A vacuum gripper for syringes has an air channel milled into an aluminium plate and closed by a flat acetal bar, and this part seals the joint at 0.2 bar below the room's pressure. The channel is 10 mm wide with round ends; its long run has end centres 132 mm either side of the middle, and a branch leaves it at 70.5 mm from the middle and runs square to it for 30 mm to its own end centre. Around the channel lies a recess 16 mm wide on the same centre lines and 0.8 mm deep, and the two plates meet face to face outside it, save at the tip of the branch, where the recess just reaches the bar's edge; the joint is opened only for service, at room temperature, and 12 are needed a year.

The plates bear on each other, so the recess alone sets how far the seal is squeezed. A sheet of 1 mm in a depth of 0.8 mm is compressed by 20 %, enough to seal a small vacuum without pushing the acetal bar off its seat.

The gasket follows the channel as one closed rim. Inside it matches the 10 mm channel, so it does not narrow the air's way. Outside it is 15.4 mm wide, which leaves 0.3 mm to the recess wall for easy laying in and for some of the bulge; the rest can move towards the channel. The rim is 2.7 mm wide.

Soft silicone needs little clamping force and recovers when the joint is reopened. It is laser-cut from flat sheet, so twelve a year need no die, and the branch costs nothing extra.

The model, in CadQuery:

```python
"""Row gasket. It stands in the YZ plane: y = 0 is the middle of the long run, z = 0 the branch's end centre, 30 above the long run's centre line, and x = 0 the middle of the sheet."""

import cadquery as cq

SYRINGE_MIDDLE = 36
TRAY_FRONT, TRAY_REAR = -42, 255  # only their middle counts here: the branch is placed from it
PORT_Y = 177
ROW_Y = (TRAY_FRONT + TRAY_REAR) / 2
ROW_TOP = 8
PAD_Z = ROW_TOP - SYRINGE_MIDDLE - 2
GROOVE_W = 10
GROOVES = [((-132, PAD_Z), (132, PAD_Z)), ((PORT_Y - ROW_Y, PAD_Z), (PORT_Y - ROW_Y, 0))]  # the centre lines of the long run and of the branch
GASKET_T = 1
GASKET_SEAT = 16


def groove_plan(width):
    """The channel's outline at that width, seen from the acetal bar."""
    (y0, z0), (y1, _) = GROOVES[0]
    _, (yb, zb) = GROOVES[1]
    r = width / 2
    return (
        cq.Workplane("YZ")
        .moveTo(y0, z0 - r)
        .lineTo(y1, z0 - r)
        .threePointArc((y1 + r, z0), (y1, z0 + r))
        .lineTo(yb + r, z0 + r)
        .lineTo(yb + r, zb)
        .threePointArc((yb, zb + r), (yb - r, zb))
        .lineTo(yb - r, z0 + r)
        .lineTo(y0, z0 + r)
        .threePointArc((y0 - r, z0), (y0, z0 - r))
        .close()
    )


opening = groove_plan(GROOVE_W).extrude(GASKET_T, both=True)
result = groove_plan(GASKET_SEAT - 0.6).extrude(GASKET_T / 2, both=True).cut(opening)
```
